Narrow hot packs, 120 mm tall and 25 mm thick, must stand high in the front slot of a tank's rack, on a support that staff hang in or take out by hand. It hangs on a 5 mm horizontal wire, straight from the middle (x = 0) to x = 110, and must stay to the right of the middle, where a second support begins. A 5 mm wire arch stands 5 mm behind that wire, with legs at x = 35 and 85, and rises above it; the tank's wall is 45 mm in front. Pack tops may be at most 45 mm above the wire, the load is 10 N, the water is at 74 °C, and 2,000 are needed a year.

A shelf on two hooked straps needs no tools and no fixings. I cut it from 1 mm 304 stainless by laser, fold the shelf, curl the hooks, and tumble it, because staff handle it with wet hands.

The shelf's upper face is 81 mm below the wire, so a 120 mm pack ends 39 mm above it. It is 100 mm long, from x = 5 to 105, with 27 mm of clear width for the 25 mm pack.

The straps, 16 mm wide, stand on either side of the arch with 1.5 mm of play, so the adapter can't wander along the wire. The hooks have a 2.9 mm inside radius and a 10 mm leg behind the wire. Under load the shelf tips by about 4°, until its web leans on the arch's legs. With 10 N in the middle of the shelf, the straps bend at less than 27 MPa. A knock from below can still unhook it.

CAD program (CadQuery, mm):

```python
"""Right adapter. A shelf that lifts narrow packs, taken out for a standard one; the origin is on the axis of its hooks' curls, at the middle of the wire (x = 0)."""

import cadquery as cq

T = 1
WIRE = 5
UPRIGHT_X = 60
UPRIGHT_W = 50
STRAP_W, HOOK_R, HOOK_LEG, HOOK_PLAY = 16, 2.9, 10, 1.5
STRAP_X = [UPRIGHT_X + s * ((UPRIGHT_W + WIRE + STRAP_W) / 2 + HOOK_PLAY) for s in (-1, 1)]  # the hooks straddle an upright
SHELF_L, SHELF_W, SHELF_WEB, SHELF_DROP = 100, 28, 20, 82
SHELF_END = STRAP_X[1] + STRAP_W / 2

r_in, r_out = T, 2 * T  # bend radii of the shelf
back = -HOOK_R - T
web_top = SHELF_WEB - SHELF_DROP

result = (
    cq.Workplane("YZ", origin=(SHELF_END, 0, 0))
    .moveTo(-HOOK_R, web_top)
    .lineTo(-HOOK_R, r_out - SHELF_DROP)
    .tangentArcPoint((-r_out, -r_out))
    .lineTo(-HOOK_R - SHELF_W, -SHELF_DROP)
    .line(0, T)
    .lineTo(back - r_in, T - SHELF_DROP)
    .tangentArcPoint((r_in, r_in))
    .lineTo(back, web_top)
    .close()
    .extrude(-SHELF_L)
)

for x in STRAP_X:
    strap = (
        cq.Workplane("YZ", origin=(x, 0, 0))
        .moveTo(back, web_top)
        .lineTo(back, 0)
        .threePointArc((0, HOOK_R + T), (HOOK_R + T, 0))
        .line(0, -HOOK_LEG)
        .line(-T, 0)
        .lineTo(HOOK_R, 0)
        .threePointArc((0, HOOK_R), (-HOOK_R, 0))
        .lineTo(-HOOK_R, web_top)
        .close()
        .extrude(STRAP_W / 2, both=True)
    )
    result = result.union(strap)
```
